- Upright wall of a floor frame. A robot stands inside it and a door carousel turns on top. Datum: the carousel's axis and the floor.
- Below: a floor plate, top at 20 mm. Above: a bearing plate, underside at 470, bore 826.
- Inside: a round deck, 923.6 mm across, from level 296 to 321. It brings in the robot's peak moment of 7.8 kN m.
- Outside: four upright outriggers, 20 thick and up to level 330, at -48° and every 90° on.
- The carousel presses on top with about 7 kN and tilts with 1.5 kN m.
- Hands and cables must reach the deck at 0° and 180°, through at least 400 x 90 mm, above level 325.
- A gearmotor hangs outside, 517 mm from the axis at its nearest.
- Painted, in a wet spray booth. 60 a year.

The deck sets the inside: 924 mm leaves 0.2 mm all round, so the shell can be drawn shut on it before the seam is welded. I cut S235 plate by laser, windows included, and roll it. A cast ring this size would need a large pattern for a plain shape.

The wall is 8 mm. The robot's moment gives 7.8 kN m / (π x 466² x 8) = 1.4 MPa, so strength does not decide it; the thickness gives the fillet welds to the 20 and 25 mm plates enough metal.

Each window spans 70° and runs from level 330, just above the deck, to 440. That leaves a 30 mm band under the bearing plate and lets the windows end short of the outriggers at 42° and -48°. Their corners have 25 mm radii, and their edges are broken by 0.3 for hands and cables. The seam lies at 90°, in solid wall.

CAD program (CadQuery, mm):

```python
"""Frame drum. Rolled from one plate and drawn shut round the deck before its seam, along +Y, is welded."""

import cadquery as cq

EDGE_BREAK = 0.3  # on the open cut edges of pieces that are too large to tumble; they are dressed by hand before welding and painting

PLATE = 20
FRAME_R = 470
FRAME_WALL = 8
FRAME_TOP = 470
FRAME_WINDOW, WINDOW_CORNER = (330, 440, 35), 25  # sill, head, half its angle

sill, head, half = FRAME_WINDOW

drum = (
    cq.Workplane("YZ")
    .moveTo(FRAME_R - FRAME_WALL / 2, (PLATE + FRAME_TOP) / 2)
    .rect(FRAME_WALL, FRAME_TOP - PLATE)
    .revolve(360, (0, 0, 0), (0, 1, 0))
)

window = (
    cq.Workplane("XZ")
    .moveTo(FRAME_R, (sill + head) / 2)
    .rect(40, head - sill)
    .revolve(2 * half, (0, 0, 0), (0, 1, 0))
    .edges("%LINE and (not |Z)")
    .fillet(WINDOW_CORNER)
)
for middle in (0, 180):
    drum = drum.cut(window.rotate((0, 0, 0), (0, 0, 1), middle - half))

# the rims of the windows, inside and outside
result = (
    drum.edges("|Z or (not %LINE)")
    .filter(lambda e: sill - 1 < e.Center().z < head + 1)
    .chamfer(EDGE_BREAK)
)
```
